A birdhouse hangs by two of these on a steel tongue, and slides up off it without tools. Both are the same piece, so 20,000 a year.

The tongue is 11.5 mm wide and 3 mm thick, and lies flat against the house's back. Below it the steel widens to 25 mm, and the lower piece rests on those two shoulders. The back is a 13 mm pine wall with 118 mm of free width. The building's wall is 25 mm behind it.

With the house loaded, the upper piece is pulled straight off the back with 75 N, and the lower one carries 82 N downward. Expect rain, frost and an owner who finds the tongue by feel.

The tongue needs a channel, so I bend a strip into a low arch with two flat ears. Inside it is 5.6 mm high, and 12.7 mm wide at the tongue's outer face, which leaves 0.6 mm at each edge and plenty of height for finding it blind. Overall it is 37 x 10 mm and 6.8 mm high.

Each ear takes a 2.5 x 10 mm countersunk screw, short enough to stay inside the 13 mm wall. The screws are 27 mm apart. At 75 N each ear is lifted with 38 N, and the tongue's edge is 7.75 mm from the screw: 295 Nmm on a section of 2.44 mm³ is about 120 MPa, and at the countersunk hole, with 1.36 mm³, at most 217. The ear's outer end, 5 mm beyond the screw, then pries against the wall, so each screw holds up to 38 + 295 / 5 = 97 N. Galvanised DX51D strip 1.21 mm thick has a tensile strength of at least 270. The strap and its hold in pine have to be tested.

At 20,000 a year a progressive die pierces, countersinks, forms and parts it. All inside bends have a radius over one thickness. Black paint goes over the zinc.

CAD program (FreeCAD, mm):

```python
"""Strap."""

from math import cos, radians, sin

import FreeCAD as App
import Part
from FreeCAD import Vector

STRAP_LENGTH, STRAP_WIDTH, STRAP_THICK = 37, 10, 1.21
STRAP_SCREW_PITCH = 27
STRAP_HOLE = 3.6
ARCH_TOP, ARCH_R, ARCH_ANGLE, ARCH_RAMP, EAR_R = 4, 5, 60, 2, 1.5
ARCH_RISE = (ARCH_R + EAR_R + STRAP_THICK) * (1 - cos(radians(ARCH_ANGLE))) + ARCH_RAMP * sin(radians(ARCH_ANGLE))
STRAP_SCREW = (2.5, 10)

# centre of the root bend, where the ramp runs out into the ear
ROOT_X = (
    ARCH_TOP / 2
    + (ARCH_R + EAR_R + STRAP_THICK) * sin(radians(ARCH_ANGLE))
    + ARCH_RAMP * cos(radians(ARCH_ANGLE))
)
ROOT_Z = STRAP_THICK + EAR_R


def point(x, z):
    """A point of the profile, on the near side of the strap."""
    return Vector(x, -STRAP_WIDTH / 2, z)


def arch(r, angle):
    """A point on the arch bend, by its angle from the crown."""
    a = radians(angle)
    return point(ARCH_TOP / 2 + r * sin(a), ARCH_RISE - ARCH_R + r * cos(a))


def root(r, angle):
    """A point on the root bend, by its angle from the ear."""
    a = radians(angle)
    return point(ROOT_X - r * sin(a), ROOT_Z - r * cos(a))


def bend(centre, r, start, end):
    """The arc of a bend, from one angle to another."""
    return Part.Arc(centre(r, start), centre(r, (start + end) / 2), centre(r, end)).toShape()


arch_outer = ARCH_R + STRAP_THICK
root_outer = EAR_R + STRAP_THICK

# the sheet from the crown to one ear, then mirrored
profile = Part.Wire([
    Part.makeLine(point(0, ARCH_RISE), arch(ARCH_R, 0)),
    bend(arch, ARCH_R, 0, ARCH_ANGLE),
    Part.makeLine(arch(ARCH_R, ARCH_ANGLE), root(root_outer, ARCH_ANGLE)),
    bend(root, root_outer, ARCH_ANGLE, 0),
    Part.makeLine(root(root_outer, 0), point(STRAP_LENGTH / 2, 0)),
    Part.makeLine(point(STRAP_LENGTH / 2, 0), point(STRAP_LENGTH / 2, STRAP_THICK)),
    Part.makeLine(point(STRAP_LENGTH / 2, STRAP_THICK), root(EAR_R, 0)),
    bend(root, EAR_R, 0, ARCH_ANGLE),
    Part.makeLine(root(EAR_R, ARCH_ANGLE), arch(arch_outer, ARCH_ANGLE)),
    bend(arch, arch_outer, ARCH_ANGLE, 0),
    Part.makeLine(arch(arch_outer, 0), point(0, ARCH_RISE + STRAP_THICK)),
    Part.makeLine(point(0, ARCH_RISE + STRAP_THICK), point(0, ARCH_RISE)),
])
half = Part.Face(profile).extrude(Vector(0, STRAP_WIDTH, 0))
strap = half.fuse(half.mirror(Vector(0, 0, 0), Vector(1, 0, 0))).removeSplitter()

# countersunk screw holes, 90 degrees
head_r = STRAP_SCREW[0]
for x in (-STRAP_SCREW_PITCH / 2, STRAP_SCREW_PITCH / 2):
    strap = strap.cut(Part.makeCylinder(STRAP_HOLE / 2, STRAP_THICK, Vector(x, 0, 0)))
    strap = strap.cut(Part.makeCone(0, head_r, head_r, Vector(x, 0, STRAP_THICK - head_r)))

result = strap
Part.show(result)
```
